The bed of a ball screw linear module, at most 535 mm long, lies on a flat machine frame (z 0; y 0 at the motor end) under falling chips and is bolted down from above with M5 screws. It carries two rails, 12 wide, at x ±31, z 18, y 90 to 520, with M3 screws 7, 47 and then every 57 from their near ends; guide blocks out to x ±44.5, whose M3 heads at x ±41, spaced 20, 36 and 20 along y, reach z 37 and are tightened from above; a carriage neck within x ±33 and a table above z 55.5, and above z 45 outside x ±38; and two screw supports on z 18, with tongues down to z 10.3, M5 screws at x ±27, y 13, 56 and 527, and 4 mm dowels at x ±17, y 70 and 527. A fixed cover, 88 wide, runs through the table over the whole bed, with its lower edges at z 53. Loads are 50 kg and up to 4.3 kN along y; M4 square nuts (7 x 2.2) must fit anywhere along both sides. Yearly need: 1,000.

Everything that runs the full length can come from one die, so I extrude the bed in 6063-T6 and saw it. An extrusion is not straight enough for rails, so both rail seats and the support pads are milled in one set-up. Each rail is pushed against a shoulder 2 mm high.

The blocks need room to x ±45.1, and a 2.4 wall outside that makes the bed 95 wide. Ledges 2 mm thick reach in over the blocks, with their underside 1 mm above the screw heads. Eight 6.2 mm holes in the ledges let the outer screws and a driver through. From the ledges, 2 mm walls rise to z 54, in the gap between neck and table with 1.5 clear on each side, and end 1 mm above the cover's lower edges. The cover sheds the falling chips, and the walls keep those on the ledges out, except at those eight holes, which stay open.

Ten M5 holes are counterbored so that no head stands above the trough's floor. A T-slot in each side, 7.6 wide inside, takes the square nuts. A channel under the middle leaves two feet to stand on the frame.

CAD program (build123d, mm):

```python
"""Base."""

from collections import namedtuple
from build123d import *

WIDTH = 95
LENGTH = 545
CARRIAGE_Y = 252  # where the middle of the table stands; like LENGTH, RAIL_Y and END_Y it counts from the motor's face, FLANGE_T ahead of the bed's y 0
EDGE = 0.3
Tapped = namedtuple("Tapped", "d pitch thread drilled")  # depths of thread and core hole; None goes through
Reamed = namedtuple("Reamed", "depth drilled")
CLEAR = {3: 3.4, 4: 4.5, 5: 5.5}
PRESS, REAM_STOCK = 0.02, 0.2  # dowels are m6, and their tight holes are reamed this much under size
DOWEL_D = 4
DOWEL_PRESS_D = DOWEL_D - PRESS


def both(x, *others):
    """A left and a right place for each of the other coordinates."""
    return [(side * x, other) for other in others for side in (-1, 1)]


FLANGE_T = 10
FLANGE_GAP = 0.5
BASE_L = LENGTH - FLANGE_T
LEDGE_Z, LEDGE_T, WALL_X, WALL_T, WALL_Z, WALL_ROOT_R = 40, 2, 34.5, 2, 54, 4
ROOM_X, FLOOR_Z, TROUGH_X = 45.1, 10.5, 22  # room for the guide blocks under the ledges
SEAT_Z, SHOULDER_Z = 18, 20  # each rail is pushed against its shoulder; the left one is the datum
RELIEF_X, RELIEF_Z = 8, 5  # channel in the underside
VOID_X, VOID_Z = (34.5, 40), (3, 15)
SLOT_Z, SLOT_MOUTH, SLOT_RECESS = 13, 7, 1  # T-slot for sensor brackets; the recess in its mouth takes the face of a PVC strip that closes it
SLOT_THROAT, SLOT_LIP, SLOT_ROOM, SLOT_DEPTH = 4.5, 2.3, 7.6, 5  # takes DIN 562 M4 square nuts (7 x 2.2) from the far end
PAD_Z, PAD_X, PAD_R, PAD_FRONT, PAD_REAR = 10, 22.5, 5, 88, 57  # pads under housing and end block
MOUNT_BORE, MOUNT_SEAT_Z = 9.5, 5  # for ISO 4762 M5 into the machine
MOUNT_HOLES = both(16, *range(95, BASE_L, 100))
BASE_TAP = Tapped(5, 0.8, None, None)
LEDGE_HOLE_D = 6.2  # the outer block screws and their driver go down through the ledges, where the table stands
RAIL_X = 31
RAIL_W = 12
RAIL_Y = 100
RAIL_FIRST = 47
RAIL_PITCH = 57
RAIL_HOLE_COUNT = 7
RAIL_END_HOLE = 7  # holds the near end down
RAIL_HOLES = [RAIL_END_HOLE] + [RAIL_FIRST + RAIL_PITCH * k for k in range(RAIL_HOLE_COUNT)]
RAIL_SCREWS, RAIL_TAP = both(RAIL_X, *[RAIL_Y - FLANGE_T + y for y in RAIL_HOLES]), Tapped(3, 0.5, None, None)
RAIL_RELIEF = 10  # the rails' holes are tapped from below, through a clearance hole this deep
BLOCK_HOLES = both(10, -10, 10)
BLOCKS = both(RAIL_X, -23, 33)  # from the table's middle
SUPPORT_HOLE_X = 27
TONGUE_DOWEL_X = 17
BASE_REAM = Reamed(7, PAD_Z)
HOUSING_HOLES, HOUSING_DOWELS = both(SUPPORT_HOLE_X, 13, 56), both(TONGUE_DOWEL_X, 70)
END_T = 16
END_Y = LENGTH - END_T
END_HOLES, END_DOWELS = both(SUPPORT_HOLE_X, END_T / 2), both(TONGUE_DOWEL_X, END_T / 2)
BASE_SCREWS = HOUSING_HOLES + [(x, y + END_Y - FLANGE_T) for x, y in END_HOLES]
BASE_DOWELS = HOUSING_DOWELS + [(x, y + END_Y - FLANGE_T) for x, y in END_DOWELS]
BLOCK_SCREWS = [(x + dx, y + dy) for x, y in BLOCKS for dx, dy in BLOCK_HOLES]
OUTER_SCREWS = [p for p in BLOCK_SCREWS if abs(p[0]) > RAIL_X]
LEDGE_HOLES = [(x, y + CARRIAGE_Y - FLANGE_T) for x, y in OUTER_SCREWS]


def front(y):
    """The plane at y that looks toward the motor; its axes are x and z."""
    return Plane.XZ.offset(-y)


def on_top(places, z):
    return [Pos(x, y, z) for x, y in places]


def on_bottom(places, z):
    return [Pos(x, y, z) * Rot(180, 0, 0) for x, y in places]


def turned(outline, axis=Axis.Z):
    """A solid of revolution from (radius, length) corners, about z or y."""
    with BuildPart() as solid:
        with BuildSketch(Plane.XZ if axis == Axis.Z else Plane.XY):
            Polygon(*outline, align=None)
        revolve(axis=axis)
    return solid.part


def bore(d, depth, mouth=0):
    """A flat-bottomed hole down from z = 0, with a chamfered mouth."""
    rim = [(d / 2 + mouth, 0), (d / 2, -mouth)] if mouth else [(d / 2, 0)]
    return turned([(0, 0), *rim, (d / 2, -depth), (0, -depth)])


def stepped(d, depth, core, drilled):
    """A tapped or reamed hole with the drilled hole that goes on below it."""
    return turned([(0, 0), (d / 2 + EDGE, 0), (d / 2, -EDGE), (d / 2, -depth), (core / 2, -depth), (core / 2, -drilled), (0, -drilled)])


def core_for(d):
    """The stock drill that goes before a reamer."""
    return round(d - REAM_STOCK, 1)


def reamed(d, ream):
    return stepped(d, ream.depth, core_for(d), ream.drilled)


def sink(tool, places):
    """Takes a tool's shape out of the part that is being built, at each place."""
    with Locations(*places):
        add(tool, mode=Mode.SUBTRACT)


def mirrored(half):
    """A whole outline from the corners of its right half."""
    return half + [(-x, z) for x, z in reversed(half) if x]


def corners(sketch, *places):
    """The sketch's vertices at these places, right and left."""
    return [v for v in sketch.vertices() if any(abs(abs(v.X) - x) + abs(v.Y - z) < 1e-4 for x, z in places)]


def base_section(stock=0):
    """The base's extrusion; stock lies on the underside, the rail seats and their shoulders."""
    side, shoulder = WIDTH / 2, RAIL_X + RAIL_W / 2 - stock
    slot = [(0, SLOT_MOUTH), (SLOT_RECESS, SLOT_MOUTH), (SLOT_RECESS, SLOT_THROAT), (SLOT_LIP, SLOT_THROAT), (SLOT_LIP, SLOT_ROOM), (SLOT_DEPTH, SLOT_ROOM)]
    slot = [(side - depth, SLOT_Z - h / 2) for depth, h in slot] + [(side - depth, SLOT_Z + h / 2) for depth, h in reversed(slot)]
    with BuildSketch() as section:
        Polygon(*mirrored([
            (RELIEF_X, RELIEF_Z), (RELIEF_X, -stock), (side, -stock), *slot, (side, LEDGE_Z),
            (WALL_X + WALL_T, LEDGE_Z), (WALL_X + WALL_T, WALL_Z), (WALL_X, WALL_Z), (WALL_X, LEDGE_Z - LEDGE_T),
            (ROOM_X, LEDGE_Z - LEDGE_T), (ROOM_X, SHOULDER_Z), (shoulder, SHOULDER_Z), (shoulder, SEAT_Z + stock),
            (TROUGH_X, SEAT_Z + stock), (TROUGH_X, FLOOR_Z)]), align=None)
        fillet(corners(section, (WALL_X + WALL_T, LEDGE_Z)), WALL_ROOT_R)
        fillet(corners(section, (RELIEF_X, RELIEF_Z)), 2)
        fillet(corners(section, (side, LEDGE_Z), (ROOM_X, LEDGE_Z - LEDGE_T), (WALL_X, LEDGE_Z - LEDGE_T)), 1)
        fillet(corners(section, (WALL_X, WALL_Z), (WALL_X + WALL_T, WALL_Z), (TROUGH_X, FLOOR_Z), (ROOM_X, SHOULDER_Z)), 0.5)
        with Locations(*both(sum(VOID_X) / 2, sum(VOID_Z) / 2)):
            RectangleRounded(VOID_X[1] - VOID_X[0], VOID_Z[1] - VOID_Z[0], 2, mode=Mode.SUBTRACT)
    return section.sketch


with BuildPart() as base:
    extrude(front(FLANGE_GAP) * base_section(), BASE_L - FLANGE_GAP, dir=(0, 1, 0))
    with BuildSketch(Plane.XY.offset(PAD_Z)):
        for y, length in ((0, PAD_FRONT), (BASE_L, PAD_REAR)):
            with Locations((0, y)):
                RectangleRounded(2 * PAD_X, 2 * length, PAD_R)
    extrude(amount=SEAT_Z - PAD_Z, mode=Mode.SUBTRACT)
    sink(bore(RAIL_TAP.d, SEAT_Z), on_top(RAIL_SCREWS, SEAT_Z))
    sink(bore(CLEAR[3], RAIL_RELIEF), on_bottom(RAIL_SCREWS, 0))
    sink(bore(BASE_TAP.d, SEAT_Z, EDGE), on_top(BASE_SCREWS, SEAT_Z))
    sink(reamed(DOWEL_PRESS_D, BASE_REAM), on_top(BASE_DOWELS, PAD_Z))
    sink(bore(LEDGE_HOLE_D, WALL_ROOT_R + LEDGE_T), on_top(LEDGE_HOLES, LEDGE_Z + WALL_ROOT_R))
    sink(bore(CLEAR[5], FLOOR_Z), on_top(MOUNT_HOLES, FLOOR_Z))
    sink(bore(MOUNT_BORE, FLOOR_Z - MOUNT_SEAT_Z), on_top(MOUNT_HOLES, FLOOR_Z))

result = base.part
```
